Design the body of a server's drive bay blank. It carries a sliding latch, its spring and a sprung shield. Millimetres: x back from the front plane, y from the centreline, z from mid-height.

Bay: 76.5 wide, 16 high; beyond x=25, 3-wide side ledges leave z −4.8 to 6.2. A notch in the +y wall, 1 deep, takes a key above z=5, up to x=15.

Latch: slides in from −y; back x=9.2, z ±5.15; guide notches x 5.9–7.7, beyond z ±3.45; hook (x 8–9.2, z ±3.3, 2.2 long) stops at y=−5.4, tab at −15.5, with 3.4 of travel between; wings behind the notches end at y=−25.2 when the latch is out.

Spring: 2.4 bore, axis x=3.8, seat y=3.5.

Shield: panel at x=11, 2.2 holes at y=−19.5 and 22.5; flanges z=±6.5; side springs, 9 high, arch out over x 11–23 and rest inside y=±35.

Leave a finger hold towards +y.

Loads: 30 N rearward from the latch's back; 70 N inward, 50 N outward at its stops. UL 94 V-0, 45 °C, 1,000,000 a year.

A million a year with this many interfaces means one injection moulding, in V-0 PC-ABS. The tool opens along z. A slide from −y cores the latch's channel and the window and grooves of the rail on that side, one from +y cores those of the other rail, and a front slide cores the finger recess, 14.3 mm wide.

The rails are 76 mm over, leaving 0.5 mm in the bay. Behind x = 24.8 they drop to z −4.5 to 6 to run between the ledges; the step stops the blank. Outside grooves 1.5 mm deep thin the 3 mm rails, and a rear crossbar holds them parallel.

In the channel, two ribs at x 6.3 to 7.4 enter the latch's notches, and the back wall at x = 9.5 takes the 30 N. A slot edge at y = −5.4 and the grip block's end at y = −15.5 are the stops. A 2 mm peg holds the spring straight.

Two 2 mm posts are heat-staked over the shield, and windows let its side springs out. Between channel and flange only 1 mm of wall remains, thinner than V-0 resins are usually rated at. Many PC-ABS grades are listed V-0 only from 1.5 mm, which this wall misses by 0.5 mm. It can't grow to that, as the latch at z=5.15 and the flange at 6.5 leave 1.35 mm for wall and clearance together. So the resin is a thin-wall PC-ABS grade listed V-0 at 0.75 mm, which covers the wall with 0.25 mm to spare.

CAD program (CadQuery, mm):

```python
"""Frame, in PC-ABS listed V-0 at 0.75 mm, with its posts drawn as staked; for the mould, set staked to False."""

from math import copysign, radians, tan
import cadquery as cq

DRAFT, EDGE, WALL = 0.5, 0.25, 1.6
OUTER, INNER, DEPTH, FRONT_LENGTH = 38, 35, 59.7, 24.8
HALF, RAIL_TOP, RAIL_BOTTOM, RAIL_LEAD = 7.5, 6, -4.5, 0.5  # heights
LIP_X = (3.1, 4.1)
NEAR_NOSE = [(LIP_X[0], -34.8), (0, -36.5), (0, -OUTER)]
FAR_NOSE = [(7, OUTER), (3.5, 37.6), (1, 37.6), (0, 36.8), (0, 35.8), (LIP_X[0], 33.8)]
BEVEL_W, BEVEL_H = 1, 0.3
BEVELS = [(-1, RAIL_TOP, FRONT_LENGTH), (1, RAIL_TOP, FRONT_LENGTH), (1, HALF, 0), (1, HALF - BEVEL_H, 15.3)]  # side, height, start
NUB, NUB_R, NUB_H = [(10.9, OUTER), (12.8, 38.8), (14.3, OUTER)], 1.5, 2  # keys the blank in a notch of the cage
GROOVE_X, GROOVE_H, GROOVE_PITCH, GROOVE_DEPTH, GROOVE_R = (25.3, 58.5), 3.2, 4.8, 1.5, 0.4
WINDOW_X = (10.8, 23.3)
WINDOWS = {-1: (12, 1.5, 2), 1: (10, 0.5, 0.5)}  # height, front and rear corner radius on each side
BACK, SEAT = 11, 6.5  # the shield's folds lie on the seat, level with the lip
GRIP_X, GRIP_Y, GRIP_EDGE = 0.3, (-15.5, 21.5), 0.5
ROOM_BACK, ROOM_HALF, RECESS_Y = 9.5, 5.5, (GRIP_Y[1], 35.8)  # finger recess
CHANNEL_FRONT, CHANNEL_END = 1.7, GRIP_Y[1] - WALL  # inside of the grip block
RIB_X, RIB_TIP = (6.3, 7.4), 3.9  # the slider's guides
LEDGE_X, LEDGE_Y = 8.5, -15.2  # the back wall steps forward to the slider's hook
CATCH_X, CATCH_Y, CATCH_RAKE = 8, (-5.4, 0.8), 10  # slot for the hook, raked to draw it in
TROUGH_X, REBATE_X, REBATE_Z = 9.8, 7.7, 5.1  # coring under the shield, which keeps the walls even
POST_Y, POST_D, POST_LEAD, HEAD_D = (-19.5, 22.5), 2, 0.3, 3.6  # shape of the staked heads
BAR_X, BAR_TOP, BAR_R = (58, 59.4), 3.7, 0.5
WEB_X, WEB_T, GUSSET, GUSSET_R = 52.9, 1.4, 5.5, 6
MARK_X, MARK_Y, MARK_D, MARK_DEPTH = 55.2, (-31.3, 1.3, 31.3), 4.4, 0.35
STROKE = 3.4
COVER_END = -12.5
WING_Y = -25.2
RIB_END = WING_Y + STROKE + 0.2  # the latch's wings land here under a hard pinch, and spare the stem of its tab
SPRING_X, SPRING_Y = 3.8, (COVER_END, 3.5)
PEG_D = 2
PEG_POINT = 1.5
PEG_TIPS = (-9.5, -5.3)
STRIP = 0.1
BEND_R = 0.4
PANEL_HALF = 34.8
SIDES = (-1, 1)
RAKE, LEAN = tan(radians(CATCH_RAKE)), tan(radians(DRAFT))


def span(u, v):
    """The corners of the rectangle from u[0] to u[1] and from v[0] to v[1]."""
    (u0, u1), (v0, v1) = sorted(u), sorted(v)
    return [(u0, v0), (u1, v0), (u1, v1), (u0, v1)]


def inset(corners, distance):
    """An outline with each of its sides moved inwards, and its corners kept sharp."""
    before, after = corners[-1:] + corners[:-1], corners[1:] + corners[:1]
    area = sum(x0 * y1 - x1 * y0 for (x0, y0), (x1, y1) in zip(corners, after))
    moved = []
    for a, b, c in zip(before, corners, after):
        u = (cq.Vector(*b) - cq.Vector(*a)).normalized()
        v = (cq.Vector(*c) - cq.Vector(*b)).normalized()
        k = copysign(distance, area) / (1 + u.dot(v))
        moved.append((b[0] - k * (u.y + v.y), b[1] + k * (u.x + v.x)))
    return moved


def drafted(corners, *lengths, plane=cq.Plane.XY()):
    """An outline drawn out along a mould's pull by each of the lengths, with draft."""
    prism = cq.Workplane()
    for length in lengths:
        root = [plane.toWorldCoords((x, y, 0)) for x, y in corners]
        tip = [plane.toWorldCoords((x, y, length)) for x, y in inset(corners, abs(length) * LEAN)]
        walls = [[root[i - 1], root[i], tip[i], tip[i - 1]] for i in range(len(corners))]
        faces = [cq.Face.makeFromWires(cq.Wire.makePolygon(points, close=True)) for points in [root, tip, *walls]]
        prism = prism.union(cq.Workplane(obj=cq.Solid.makeSolid(cq.Shell.makeShell(faces))))
    return prism


def block(corners, half):
    """A plan outline, drafted both ways from the parting plane."""
    return drafted(corners, half, -half)


def rims(part):
    """The edges round the top and the bottom."""
    return part.faces("<Z or >Z").edges()


def peg(root, tip):
    """A pointed peg on the spring's axis, between two values of y."""
    shank = tip - copysign(PEG_POINT, tip - root)
    return (
        cq.Workplane("XY", origin=(SPRING_X, 0, 0))
        .polyline([(0, root), (PEG_D / 2 + abs(shank - root) * LEAN, root), (PEG_D / 2, shank), (EDGE, tip), (0, tip)])
        .close()
        .revolve(360, (0, 0, 0), (0, 1, 0))
    )


def channel():
    """The slider's way, from the latch side to the end of the grip block."""
    mouth, end = (cq.Plane.XZ(origin=(0, y, 0)) for y in (-OUTER, CHANNEL_END))
    upper = [(CHANNEL_FRONT, ROOM_HALF), (RIB_X[0], ROOM_HALF), (RIB_X[0], RIB_TIP), (LEDGE_X, RIB_TIP)]
    height = (-ROOM_HALF, ROOM_HALF)
    room = drafted([(x, -z) for x, z in upper] + upper[::-1], -OUTER - CHANNEL_END, plane=mouth)
    # Room for the slider's back, grooves behind the ribs, and the opening of the nose
    room = room.union(drafted(span((RIB_X[1], ROOM_BACK), (-RIB_TIP, RIB_TIP)), -OUTER - LEDGE_Y, plane=mouth))
    room = room.union(drafted(span((RIB_X[1], ROOM_BACK), height), -OUTER - RIB_END, plane=mouth))
    room = room.union(drafted(span((-1, LIP_X[1]), height), INNER - OUTER - 1, plane=mouth))
    # Web that seats the spring, and the long peg that holds it straight until the slider is in
    room = room.cut(drafted(span((0, BACK), (-WALL / 2, WALL / 2)), CHANNEL_END - SPRING_Y[1], plane=end))
    return room.cut(peg(CHANNEL_END, PEG_TIPS[1]))


def finger_recess():
    return drafted(span(RECESS_Y, (-ROOM_HALF, ROOM_HALF)), ROOM_BACK, plane=cq.Plane.YZ())


def rail_pockets(side):
    """The window and the two grooves of one rail."""
    height, front_r, rear_r = WINDOWS[side]
    face = cq.Plane.XZ(origin=(0, side * OUTER, 0))
    corners = span(WINDOW_X, (-height / 2, height / 2))
    window = (
        cq.Sketch()
        .polygon(corners + corners[:1])
        .vertices("<X").fillet(front_r)
        .reset()
        .vertices(">X").fillet(rear_r)
        .reset()
    )
    pockets = cq.Workplane(face).placeSketch(window).extrude(side * (OUTER - PANEL_HALF), taper=DRAFT)
    groove = cq.Sketch().rect(GROOVE_X[1] - GROOVE_X[0], GROOVE_H).vertices().fillet(GROOVE_R).reset()
    x, z = sum(GROOVE_X) / 2, (RAIL_TOP + RAIL_BOTTOM) / 2
    grooves = (
        cq.Workplane(face)
        .pushPoints([(x, z - GROOVE_PITCH / 2), (x, z + GROOVE_PITCH / 2)])
        .placeSketch(groove)
        .extrude(side * GROOVE_DEPTH, taper=DRAFT)
    )
    return pockets.union(grooves)


staked = True

between = (-INNER - 1, INNER + 1)

# Noses, tall parts of the rails, and the lip between them
frame = block([*NEAR_NOSE, (FRONT_LENGTH, -OUTER), (FRONT_LENGTH, -INNER), (LIP_X[1], -INNER),
               (LIP_X[1], INNER), (FRONT_LENGTH, INNER), (FRONT_LENGTH, OUTER), *FAR_NOSE], HALF)
frame = rims(frame).chamfer(EDGE)

# Grip block, and the box that carries the shield
end = [(GRIP_X, GRIP_Y[0] + GRIP_EDGE), (GRIP_X + GRIP_EDGE, GRIP_Y[0]), (LIP_X[1], GRIP_Y[0])]
grip = block(end + [(x, sum(GRIP_Y) - y) for x, y in end[::-1]], HALF)
frame = frame.union(rims(grip).chamfer(GRIP_EDGE))
box = block(span((LIP_X[1] - EDGE, BACK), between), SEAT)
frame = frame.union(rims(box).edges(">X").chamfer(BEND_R))

# Rear parts of the rails, with lead-ins
for side in SIDES:
    rail = drafted(span((FRONT_LENGTH - 1, DEPTH), (side * INNER, side * OUTER)), RAIL_TOP, RAIL_BOTTOM)
    rail = rail.faces("<Z").edges(">X").chamfer(RAIL_LEAD)
    frame = frame.union(rims(rail).edges("|X").chamfer(EDGE))

# Nub at the top of the far rail, and the bevels
nub = (
    cq.Sketch()
    .polygon([*NUB, (NUB[1][0], OUTER - BEVEL_W), NUB[0]])
    .vertices(">Y").fillet(NUB_R)
    .reset()
)
frame = frame.union(cq.Workplane("XY", origin=(0, 0, HALF)).placeSketch(nub).extrude(-NUB_H))
for side, top, start in BEVELS:
    inner, outer = side * (OUTER - BEVEL_W), side * (OUTER + BEVEL_W)
    frame = frame.cut(
        cq.Workplane("YZ", origin=(start, 0, 0))
        .polyline([(inner, top), (inner, HALF + 1), (outer, HALF + 1), (outer, top - 2 * BEVEL_H)])
        .close()
        .extrude(DEPTH)
    )

# Crossbar: wall, web with gussets, and three round tool marks
bar = drafted(span(BAR_X, between), BAR_TOP, -WEB_T / 2)
bar = bar.faces(">Z").edges("|Y").chamfer(EDGE)
corner = [(sum(BAR_X) / 2, INNER + 1), (WEB_X - GUSSET - 1, INNER + 1), (WEB_X, INNER - GUSSET)]
web = (
    cq.Sketch()
    .polygon([*corner, *[(x, -y) for x, y in corner[::-1]], corner[0]])
    .vertices("<<X[1]").fillet(GUSSET_R)
    .reset()
)
bar = bar.union(cq.Workplane("XY").placeSketch(web).extrude(WEB_T / 2, both=True))
bar = bar.edges("|Y").edges(cq.selectors.NearestToPointSelector((BAR_X[0], 0, WEB_T / 2))).fillet(BAR_R)
for y in MARK_Y:
    bar = bar.cut(
        cq.Solid.makeCone(
            MARK_D / 2 - MARK_DEPTH, MARK_D / 2 + MARK_DEPTH, 2 * MARK_DEPTH,
            cq.Vector(MARK_X, y, WEB_T / 2 - MARK_DEPTH),
        )
    )
frame = frame.union(bar)

for pocket in (channel(), finger_recess(), rail_pockets(-1), rail_pockets(1)):
    frame = frame.cut(pocket)

# From above and below: the slot that the slider's hook runs in, the trough behind the ledge, and the rebates over the ribs
rear = BACK + 1
slot = [(CATCH_X, CATCH_Y[0]), (rear, CATCH_Y[0] - (rear - CATCH_X) * RAKE), (rear, CATCH_Y[1]), (CATCH_X, CATCH_Y[1])]
trough, rebate = span((TROUGH_X, rear), (LEDGE_Y + WALL, CHANNEL_END)), span((REBATE_X, rear), (RIB_END + WALL, CHANNEL_END))
for corners, floor in ((slot, 0), (trough, 0), (rebate, REBATE_Z)):
    for way in (1, -1):
        frame = frame.cut(drafted(corners, way * (floor - HALF), plane=cq.Plane.XY(origin=(0, 0, way * HALF))))

# Posts for the shield; as moulded they hold the volume of their heads, and have a lead-in
for y in POST_Y:
    post = cq.Workplane("YZ", origin=(BACK - STRIP, y, 0)).circle(POST_D / 2).extrude(2 * STRIP)
    standing = cq.Workplane("YZ", origin=(BACK + STRIP, y, 0))
    if staked:
        head = standing.sphere(HEAD_D / 2, angle1=0)
    else:
        head = (
            standing.circle(POST_D / 2)
            .extrude(HEAD_D ** 3 / (3 * POST_D ** 2) + 2 * POST_LEAD ** 2 / POST_D)
            .faces(">X").edges().chamfer(POST_LEAD)
        )
    frame = frame.union(post).union(head)

result = frame
```
